The main fuses of an electric field tractor sit behind one side of its cover. Close the opening so that rain and dust stay out and a farmer can still get in with one key.
- The opening is three-sided, with its corners rounded to 8 mm; the lengths given here run to the points where the edges would meet. The lower edge is 755 mm long and falls 3.3 degrees toward the front. The rear edge is 366 mm long and leans 11 degrees forward. An arc of 1,069 mm radius joins their ends.
- Around it lies flat steel sheet at least 50 mm wide.
- M6 threads sit 12 mm outside the opening: one at the middle of each corner's rounding, one at the middle of each straight edge, two at the thirds of the arc, with edges and arc measured between the roundings.
- No wires or controls are attached here.
- Loads: handling, wind, an occasional knock.
- Sun, rain, dust. 40 a year.

A cover that is taken off in the field and laid on the ground should be light and shouldn't rust where its paint chips. I choose 1.9 mm aluminium 5052. With about 0.22 m² of area it weighs 1.1 kg; the same in steel would be over 3 kg.

It is a flat sheet, laser-cut and painted. It overlaps the opening by 24 mm all round, which puts the screws in the middle of the lap, 12 mm from either edge. The corners are rounded to 32 mm, so that no sharp point sticks out at the narrow front end.

Seven 6.6 mm holes match the M6 threads. Their 0.6 mm of play lets all the screws start before any is tightened. Nothing else is cut in it, so there is no further place for water to enter. The lap alone, bare metal on metal with up to 380 mm between screws, would let in dust and driven rain. So a closed ring of soft closed-cell EPDM foam, 6 mm wide and 3 mm thick, is stuck to the panel's back in the 8.7 mm between the holes and the opening, from 17 to 23 mm inside the panel's edge. It is cut in one piece from self-adhesive sheet, because straight strips with mitred corners would run across or outside the corner screws.

The screws draw the panel down to the steel, and between them the foam bows it out. A firm foam could lift it off altogether, so I choose a grade that needs no more than 15 kPa to be squeezed by a quarter. Squeezed by 0.5 mm, it pushes with 0.06 N on each millimetre of edge. Midway between screws 380 mm apart, that bows a 70 mm band of the sheet by 0.06 x 380⁴ / (384 x 2.8 million N mm²) = 1.2 mm. The foam can follow for 2.5 mm at that squeeze, so the lap stays closed; the other 1.3 mm is for its harder push near the screws and for uneven steel. M6 x 10 screws reach 5.1 mm past the loose foam, enough to start.

The model, in CadQuery:

```python
"""Far panel, drawn in the tractor's side view: x runs to the rear and y up, from an origin on the floor under the drive axle.

The opening's lower and rear edges would meet at x = 83.2, y = 527.4. The panel's outer face lies on z = 0, and z points into the tractor.
The foam ring on its back, 17 to 23 mm inside its edge, is left out.
"""

import math
import cadquery as cq

THIN = 1.9
CLEAR = {3: 3.2, 4: 4.5, 5: 5.5, 6: 6.6, 8: 9, 10: 11, 12: 13.5, 20: 20.3}
HOOD_CENTRE = (175, -170)
PANEL_R, PANEL_FOOT_Z, PANEL_SLOPE, PANEL_REAR_Y, PANEL_LEAN, PANEL_CORNER, PANEL_LAP = 1093, 505, 3.3, 112, 11, 32, 24
ISOLATOR_Y = -385
ISOLATOR_Z = 600
ISOLATOR_SCREWS = 80
ISOLATOR_HOLE = 62
Z = cq.Vector(0, 0, 1)


def sin(angle):
    return math.sin(math.radians(angle))


def cos(angle):
    return math.cos(math.radians(angle))


def polar(r, angle, centre=(0, 0)):
    return centre[0] + r * cos(angle), centre[1] + r * sin(angle)


def beside(points, gap):
    """The line that runs gap to the left of points."""
    ways = [(cq.Vector(b) - cq.Vector(a)).normalized() for a, b in zip(points, points[1:])]
    lefts = [Z.cross(w) for w in [ways[0], *ways, ways[-1]]]
    moved = [cq.Vector(p) + (a + b) * (gap / (1 + a.dot(b))) for p, a, b in zip(points, lefts, lefts[1:])]
    return [(p.x, p.y) for p in moved]


def panel_shape(inset):
    """The side panel's outline, drawn in by inset."""
    corner = (PANEL_REAR_Y, PANEL_FOOT_Z)
    edges = [polar(1000, 180 + PANEL_SLOPE, corner), corner, polar(600, 90 + PANEL_LEAN, corner)]
    points = [*beside(edges, inset), (-1000, 1100)]
    return (
        cq.Sketch()
        .polygon([*points, points[0]])
        .push([HOOD_CENTRE])
        .circle(PANEL_R - inset, mode="i")
        .reset()
        .vertices()
        .fillet(PANEL_CORNER - inset)
        .reset()
    )


def panel_screws():
    """One in each corner, one in each straight side and two along the arc."""
    edges = sorted(panel_shape(PANEL_LAP / 2).edges().vals(), key=lambda e: e.Length())
    spots = [e.positionAt(0.5) for e in edges[:-1]] + [edges[-1].positionAt(1 / 3), edges[-1].positionAt(2 / 3)]
    return [(p.x, p.y) for p in spots]


isolator = False

panel = (
    cq.Workplane("XY")
    .placeSketch(panel_shape(0))
    .extrude(THIN)
    .pushPoints(panel_screws())
    .circle(CLEAR[6] / 2)
    .cutThruAll()
)
if isolator:
    panel = (
        panel.center(ISOLATOR_Y, ISOLATOR_Z)
        .circle(ISOLATOR_HOLE / 2)
        .cutThruAll()
        .rarray(ISOLATOR_SCREWS, ISOLATOR_SCREWS, 2, 2)
        .circle(CLEAR[5] / 2)
        .cutThruAll()
    )

result = panel
```
